- Steel skeleton of a prosthetic thumb that a link drives against the fingers.
- Datum: the thumb's pivot; x along the thumb.
- On the pivot: a bronze hub with a 7.03 mm seat, to be pressed in.
- Link pin centre: 13 mm from the pivot, at -60°. Its shank is 3 mm and must be held for good.
- Nylon sleeve: x 12.5 to 45.5 mm, with a passage 6.5 x 4.04 mm, glued on from the tip.
- Beyond it, a rubber tip 14 mm long needs firm support inside.
- Room along the pivot, between link and frame: 3.4 mm.
- Pinch: 13 N at x 53.5 mm, across the thumb. When the hand snaps shut, an estimated blow of up to 320 N lands there.
- Damp; 60 thumbs a year.

The blow decides the material. From x 53.5 mm to the sleeve's start is 41 mm, so 320 N bends the core with 13 N·m. A section 3.04 mm thick and 5.5 mm deep has 15.3 mm³, which gives about 860 MPa. Ordinary soft stainless would stay bent, so I use spring-hard 301 and would prove it by snapping the hand shut repeatedly.

A flat outline suits laser cutting, which leaves the sheet's hardness almost untouched. The 5.5 mm depth lies in the plane of the blow and fits the sleeve with 1 mm of play for glue. Hollow curves lead it into a hub of 6.5 mm radius and a 4 mm radius eye for the link.

Past the sleeve the core runs on 9 mm, tapering to 4 mm, to back the rubber. Both pivot seats are reamed in one jig. The link pin's 3 mm hole opens into a 4.4 mm cone, which its peened end fills.

CAD program (build123d, mm):

```python
"""Thumb core."""

import math
from build123d import *

def sin(angle):
    return math.sin(math.radians(angle))


def cos(angle):
    return math.cos(math.radians(angle))


def polar(radius, angle, about=(0, 0)):
    return about[0] + radius * cos(angle), about[1] + radius * sin(angle)


def heading(a, b):
    return math.degrees(math.atan2(b[1] - a[1], b[0] - a[0]))


CORE_T, HUB_RADIUS = 3.04, 6.5
FINGER_WIDTH = 5.5
PEG_LENGTH, PEG_END = 9, 4  # the steel core runs on into the rubber tip, and takes the blow when the hand snaps shut
THUMB_BARE = 12.5
THUMB_SLEEVE_END = 45.5
THUMB_SEAT_D = 7
THUMB_CRANK = 13
THUMB_CRANK_ANGLE = -60
LINK_EYE = 4
LINK_PIN_SEAT = 3
PEEN_D = 4.4
ON_BASE = (Align.CENTER, Align.CENTER, Align.MIN)


def rod(d, z0, z1, mode=Mode.ADD):
    with Locations((0, 0, z0)):
        Cylinder(d / 2, z1 - z0, align=ON_BASE, mode=mode)


def bore(d, z0, z1):
    rod(d, z0, z1, Mode.SUBTRACT)


def peen(mode=Mode.ADD):
    """The cone into which a link pin's end is peened, below z = 0."""
    Cone(LINK_PIN_SEAT / 2, PEEN_D / 2, (PEEN_D - LINK_PIN_SEAT) / 2, align=(Align.CENTER, Align.CENTER, Align.MAX), mode=mode)


def belt(*discs):
    """A face whose edge runs anticlockwise round the discs (x, y, radius): radius 0 is a corner, a negative one a hollow."""
    lines = []
    for a, b in zip(discs, discs[1:] + discs[:1]):
        outward = heading(a, b) - math.degrees(math.acos((a[2] - b[2]) / math.dist(a[:2], b[:2])))
        lines.append((Vector(polar(a[2], outward, a)), Vector(polar(b[2], outward, b))))
    edges = []
    for (start, end), (onward, _) in zip(lines, lines[1:] + lines[:1]):
        edges.append(Edge.make_line(start, end))
        if (onward - end).length > 1e-6:
            edges.append(Edge.make_tangent_arc(end, end - start, onward))
    return Face(Wire(edges))


def core_peg(margin=0):
    """The tapered end of a core, from where it leaves its sleeve."""
    return belt((0, 0, FINGER_WIDTH / 2 + margin), (PEG_LENGTH - PEG_END / 2, 0, PEG_END / 2 + margin))


eye, half = polar(THUMB_CRANK, THUMB_CRANK_ANGLE), FINGER_WIDTH / 2
with BuildPart() as core:
    with BuildSketch():
        add(belt((0, 0, HUB_RADIUS), (*eye, LINK_EYE), (THUMB_BARE - 1, -half - 2, -2), (THUMB_SLEEVE_END, 0, half), (THUMB_BARE - 0.5, half + 8, -8)))
        with Locations((THUMB_SLEEVE_END, 0)):
            add(core_peg())
    extrude(amount=CORE_T)
    bore(THUMB_SEAT_D, 0, CORE_T)
    with Locations((*eye, CORE_T)):
        bore(LINK_PIN_SEAT, -CORE_T, 0)
        peen(Mode.SUBTRACT)

result = core.part
```
